The fascia closes the back of a robot vacuum's dust bin, continues the robot's outer wall and is what a finger pulls, with 7 N or more, to draw the bin out. From the floor under the robot's centre, the wall has 172.5 mm radius at z 17, 0.02 mm less per millimetre up, and ends at z 17 beside the bin; the bin behind is 150 mm wide, of 169.3 mm radius at its rim, z 58, with 0.6° draft, and has a lid of the same outline up to z 60.5 and a 38 mm wide recess back to x −148. In the recess an emptying flap, 31.4 mm wide, hangs on a 2.2 mm pin, 36 mm long, at x −152.3, z 42, and swings up toward the rear. In front of the pin, a lug on the bin reaches back to x −151.05. A dock's soft lip, 56 × 37 mm outside and centred at z 32.5, seals round the flap's way, up to 8 mm off sideways; 60,000 a year.

Since it shows and gets pulled, it is moulded in tough PC-ABS. Its outside follows the robot's wall and its inside the bin, so it is 2.3 mm thick at the top and about 3.7 mm at the bottom.

A tunnel of 32.6 × 23 mm leads through it to the recess. The flap has about 0.4 mm to each side there, and its roof stops the open flap. Slots 2.6 mm high take the pin. They are open toward the bin, so the flap is laid in before the two are joined. The bin's lug then keeps the pin in them, with 0.25 mm of play fore and aft.

The dock's lip reaches down to z 14, below the robot's wall. A chin therefore drops to z 13, at least 35 mm to each side of the middle, and still backs the lip when it is 8 mm off.

The finger's opening is 23 mm wide and starts at z 52.5. That is 1.5 mm above the lip, so it can't leak there.

The part in build123d (millimetres):

```python
"""Bin fascia. Its chin gives the dock's funnel a seat all round the tunnel; its sill is the bin's grip."""

from math import hypot, radians, tan
from build123d import *

DRAFT = 0.6
SLOPE = tan(radians(DRAFT))
WALL = 2.5
THIN_COVE = 1
RADIUS, HEIGHT = 172.5, 98
BELLY_Z = 8
SKIRT_Z = 17
FLOOR_Z = BELLY_Z + WALL
LEAN = 0.02  # the side walls lean in by this much a millimetre
BIN_Y = 75
BIN_R = 169.3
BIN_Z = (FLOOR_Z + 0.1, 58)
BIN_TOP = BIN_Z[1] + WALL
RECESS_X = -148
FLAP_X = RECESS_X - 4.3
FLAP_Z = 42
FLAP_PIN = 2.2
GRIP_Y = 11.5
GRIP_Z = (52.5, 67)
FUNNEL_Z = 32.5
CUT, KEEP = Mode.SUBTRACT, Mode.INTERSECT


def rect(x0, x1, y0, y1, r=0):
    with BuildSketch() as sketch:
        with Locations(((x0 + x1) / 2, (y0 + y1) / 2)):
            Rectangle(abs(x1 - x0), abs(y1 - y0))
        if r:
            fillet(sketch.vertices(), r)
    return sketch.sketch


def pads(width, height, *points, r=0):
    with BuildSketch() as sketch:
        with Locations(*(points or [(0, 0)])):
            RectangleRounded(width, height, r) if r else Rectangle(width, height)
    return sketch.sketch


def outline(*corners, r=0):
    with BuildSketch() as sketch:
        Polygon(*corners, align=None)
        if r:
            fillet(sketch.vertices(), r)
    return sketch.sketch


def solids(sketch, start, end, along="Z", draft=DRAFT):
    """The sketch, full size at start, narrowing by the draft toward end. Along X it is drawn as (y, z), along Y as (x, z)."""
    plane, way = {"Z": (Plane.XY, 1), "X": (Plane.YZ, 1), "Y": (Plane.XZ, -1)}[along]
    bodies = []
    for face in sketch.faces():
        body = Solid.extrude(face, (0, 0, abs(end - start)))
        if draft:
            body = body.draft(body.faces().sort_by(Axis.Z)[1:-1], Plane.XY, draft)
        bodies.append(plane.offset(way * start) * (body if way * (end - start) > 0 else body.mirror(Plane.XY)))
    return bodies


def rise(sketch, start, end, mode=Mode.ADD, along="Z", draft=DRAFT):
    """A drafted extrusion: a wall or boss from its root to its tip, or a pocket from its mouth to its floor."""
    add(solids(sketch, start, end, along, draft), mode=mode)


def straight(sketch, start, end, mode=Mode.ADD, along="Z"):
    rise(sketch, start, end, mode, along, 0)


def spun(*corners, at=(0, 0), mode=Mode.ADD):
    """A section of (radius, z), revolved about an upright axis."""
    section = Plane.XZ * outline(*corners).face()
    add(Pos(*at) * Solid.revolve(section, 360, Axis.Z), mode=mode)


def skin_r(z):
    return RADIUS - LEAN * (z - SKIRT_Z)


TUNNEL, TUNNEL_Z, FLAP_SLOT_X = (32.6, 23), FUNNEL_Z, FLAP_X - FLAP_PIN / 2 - 0.1


def tunnel_core():
    return solids(pads(*TUNNEL, (0, TUNNEL_Z), r=0.6), -RADIUS - 0.5, FLAP_SLOT_X, "X")


bin_r = lambda z: BIN_R + 0.05 - (BIN_Z[1] - z) * SLOPE
chin_y, chin_z = 35, SKIRT_Z - 4
with BuildPart() as fascia:
    spun((bin_r(chin_z), chin_z), (skin_r(chin_z), chin_z), (skin_r(BIN_TOP), BIN_TOP), (bin_r(BIN_TOP), BIN_TOP))
    edge = [(chin_y, chin_z), (chin_y + 4, SKIRT_Z), (BIN_Y + 0.3, SKIRT_Z), (BIN_Y + 0.3, HEIGHT)]
    straight(outline(*edge, *[(-y, z) for y, z in edge[::-1]]), -RADIUS - 1, -100, KEEP, "X")
    rise(pads(TUNNEL[0] + 4, TUNNEL[1] + 4, (0, TUNNEL_Z), r=2), -RADIUS + 2.4, RECESS_X - 0.05, along="X")
    fillet(fascia.edges(Select.NEW).filter_by(lambda edge: hypot(*tuple(edge @ 0.5)[:2]) < BIN_R), THIN_COVE)
    add(tunnel_core(), mode=CUT)
    rise(pads(TUNNEL[0] - 0.2, TUNNEL[1] - 0.2, (0, TUNNEL_Z), r=0.4), RECESS_X, FLAP_SLOT_X, CUT, "X")
    rise(pads(TUNNEL[0] + 6, FLAP_PIN + 0.4, (0, FLAP_Z)), RECESS_X, FLAP_SLOT_X, CUT, "X")
    straight(rect(-GRIP_Y, GRIP_Y, GRIP_Z[0], HEIGHT, 3), -RADIUS - 1, -160, CUT, "X")

result = fascia.part
```
